A turn-button on a drone's deck holds down the front edge of a hatch. Its screw needs something solid to hold in, since the deck is only a thin skin.

Measured down from the deck's outer face, along the screw's axis:
- The skin is 1.7 mm thick, has a 4.5 mm hole, and falls away at 2° to the left and right of the axis.
- The flat top of a plywood rim plate crosses the axis at 10.7 mm. It is tilted 5.8° to the deck lengthwise, and the gap grows toward the tail. The post is bonded to it.
- The M3 screw ends at 6.5 mm. It clamps on a bush of 4 mm outside diameter that stands on the post, cut to suit.
- The hatch pulls up with about 40 N in flight, on the button, at the hatch's edge 14 mm behind the axis. The button's other end then bears on the deck 14 mm ahead of the axis.
- The hatch is opened before every flight, outdoors in sun.
- 150 a year.

The foot has to sit on a plane tilted 5.8° to the top, and only 150 are needed, so I print it in ASA, which stands sunlight. It is printed upside down on its flat top, which comes out true, so that the insert can be set flush with it.

The top lies 2.1 mm below the deck's outer face. A 14 mm post reaches 7 mm to each side, where the skin has fallen by 0.24 mm, so it stays just clear. From there to the rim the post is about 8.5 mm high on its axis, with 0.1 mm left for glue. The button is a lever with equal arms, so the screw pulls the post up with 40 × (14 + 14) / 14 = 80 N. The 14 mm foot spreads that over some 150 mm², about 0.5 MPa, which is still little for a glued joint on plywood.

A 4 mm hole, 7 mm deep, takes a heat-set M3 insert 4 mm long. The screw reaches 4.4 mm into the post, so it uses the whole insert and still has room beneath it. The 4 mm bush is no wider than the hole, so it stands on the insert and not on the plastic: the insert must be set flush with the top.

The model, in OpenSCAD:

```openscad
// Front button post. Its origin is on its top, 2.1 mm below the deck's outer face, with z up along the screw and x toward the tail.

$fn = 96;

PLAY = 0.1; // left for glue under the foot
POST_D = 14;
INSERT = [4, 4];
HEIGHT = 8.62275; // from the hatch rim to the top, along the post
SLOPE = 5.7675; // of the foot
eps = 0.01;

module deck_post(height, slope) {
    difference() {
        translate([0, 0, -height - 3])
            cylinder(d = POST_D, h = height + 3);
        translate([0, 0, PLAY - height])
            rotate([0, slope, 0])
                translate([-POST_D, -POST_D, -POST_D])
                    cube([2 * POST_D, 2 * POST_D, POST_D]);
        translate([0, 0, -7])
            cylinder(d = INSERT[0], h = 7 + eps);
    }
}

deck_post(HEIGHT, SLOPE);
```
